- The lower end of a jumping robot's thigh. It joins the thigh to the knee, and to a second rod that steers the foot.
- Datum: the knee pin's axis, x up along the thigh.
- Thigh: carbon tube, 3 mm outside, on the x axis; its end lies at x = 2.5 mm.
- Knee pin: 2 mm, at x = 0. The knee's cheeks stand 6.4 mm apart on either side.
- Steering rod: an eye 3 mm wide and 4.6 mm across, in the middle plane, on a 2 mm pin at x = −8 mm. That pin's ends also pass between the cheeks.
- A bad landing puts 60 N into the steering rod; take it as square to the thigh, the worst case.
- Light weight is wanted; 5 a year.

The steering rod's 60 N acts 8 mm from the knee pin, so 480 N mm must pass into the thigh tube. The tube is bonded 9 mm deep, three diameters, in a 4.4 mm sleeve. With its 3.1 mm bore that sleeve has a modulus of 6.3 mm³, and the stress is 76 MPa. Printed resin would break; aluminium 7075-T6 yields near 500 MPa.

The body is 6 mm wide, 0.2 mm clear of each cheek. Behind the knee pin a 3.4 mm slot takes the rod's eye and leaves two 1.3 mm fork cheeks. Both pin holes are reamed to 2.03 mm.

The fork is slotted while the block is still solid. Holes and outline are then milled on a carrier. Sleeve and socket are turned in one chucking, so that they run true, with a 1.2 mm radius at the sleeve's root.

The part in CadQuery (millimetres):

```python
"""Knuckle. The end of the thigh: the knee pin's axis at the origin, the tube along +x, the fork for the steering rod behind. It is of metal, since it bears the foot's whole moment."""

import math
import cadquery as cq


def polar(length, angle, x=0):
    return (x + length * math.cos(math.radians(angle)), length * math.sin(math.radians(angle)))


THIGH_TAIL = 8  # from the knee pin to the steering rod's pin; it sets how far the foot turns, which keeps the centre of mass over the toes and leans the kick
FREE = 2.03
LEAD_IN = 0.3  # of bores
EYE_W = 3
END_PLAY = 0.2
FORK = EYE_W / 2 + END_PLAY  # inner face of a fork, on which the eye runs in grease
TUBE_D = 3
BOND = 0.1  # a socket is drilled this much wider than its rod
DRILL_POINT = 118
KNUCKLE_W, KNUCKLE_SLEEVE, KNUCKLE_SLEEVE_D, KNUCKLE_FLOOR = 6, 11.5, 4.4, 2.5  # its socket is three diameters deep
KNUCKLE_R, KNUCKLE_TAIL_R, KNUCKLE_SLOT_END = 2.3, 1.9, -2.2
KNUCKLE_SHOULDER, KNUCKLE_BLEND = 2, 1.2  # from the knee pin's axis, and the radius at the sleeve's root
THROUGH = 40  # a cut that passes the whole piece


def bore(x, diameter, z0, z1):
    """A hole along z, with a lead-in at each open end."""
    r = diameter / 2
    return (
        cq.Workplane("XZ", origin=(x, 0, 0))
        .polyline([(0, z0), (r + LEAD_IN, z0), (r, z0 + LEAD_IN), (r, z1 - LEAD_IN), (r + LEAD_IN, z1), (0, z1)])
        .close()
        .revolve(360, (0, 0, 0), (0, 1, 0))
    )


def socket(floor, mouth, rod):
    """The seat of a bonded rod along x, from its floor to its mouth."""
    r = (rod + BOND) / 2
    return (
        cq.Workplane("XY")
        .polyline([(floor - drill_point(rod + BOND), 0), (floor, r), (mouth - LEAD_IN, r), (mouth, r + LEAD_IN), (mouth, 0)])
        .close()
        .revolve(360, (0, 0, 0), (1, 0, 0))
    )


def drill_point(diameter):
    return diameter / 2 / math.tan(math.radians(DRILL_POINT / 2))


def knuckle_face(end=KNUCKLE_SLEEVE):
    """In side view: a tapered tail, and a straight shank that reaches to the end."""
    spread = math.degrees(math.acos((KNUCKLE_TAIL_R - KNUCKLE_R) / THIGH_TAIL))
    middle = (90 + spread) / 2
    return (
        cq.Workplane("XY")
        .moveTo(end, KNUCKLE_R)
        .lineTo(0, KNUCKLE_R)
        .threePointArc(polar(KNUCKLE_R, middle), polar(KNUCKLE_R, spread))
        .lineTo(*polar(KNUCKLE_TAIL_R, spread, -THIGH_TAIL))
        .threePointArc((-THIGH_TAIL - KNUCKLE_TAIL_R, 0), polar(KNUCKLE_TAIL_R, -spread, -THIGH_TAIL))
        .lineTo(*polar(KNUCKLE_R, -spread))
        .threePointArc(polar(KNUCKLE_R, -middle), (0, -KNUCKLE_R))
        .lineTo(end, -KNUCKLE_R)
        .close()
    )


sleeve = KNUCKLE_SLEEVE_D / 2
knuckle = knuckle_face().extrude(KNUCKLE_W / 2, both=True)

waste = (  # the sleeve is turned
    cq.Workplane("XY")
    .moveTo(KNUCKLE_SHOULDER, THROUGH)
    .lineTo(KNUCKLE_SHOULDER, sleeve + KNUCKLE_BLEND)
    .tangentArcPoint((KNUCKLE_BLEND, -KNUCKLE_BLEND))
    .lineTo(THROUGH, sleeve)
    .lineTo(THROUGH, THROUGH)
    .close()
    .revolve(360, (0, 0, 0), (1, 0, 0))
)
slot = (
    cq.Workplane("XZ")
    .center(KNUCKLE_SLOT_END - THROUGH / 2, 0)
    .slot2D(THROUGH, 2 * FORK)
    .extrude(THROUGH, both=True)
)
knuckle = knuckle.cut(waste).cut(slot).cut(socket(KNUCKLE_FLOOR, KNUCKLE_SLEEVE, TUBE_D))
for x in (0, -THIGH_TAIL):
    knuckle = knuckle.cut(bore(x, FREE, -KNUCKLE_W / 2, KNUCKLE_W / 2))

result = knuckle
```
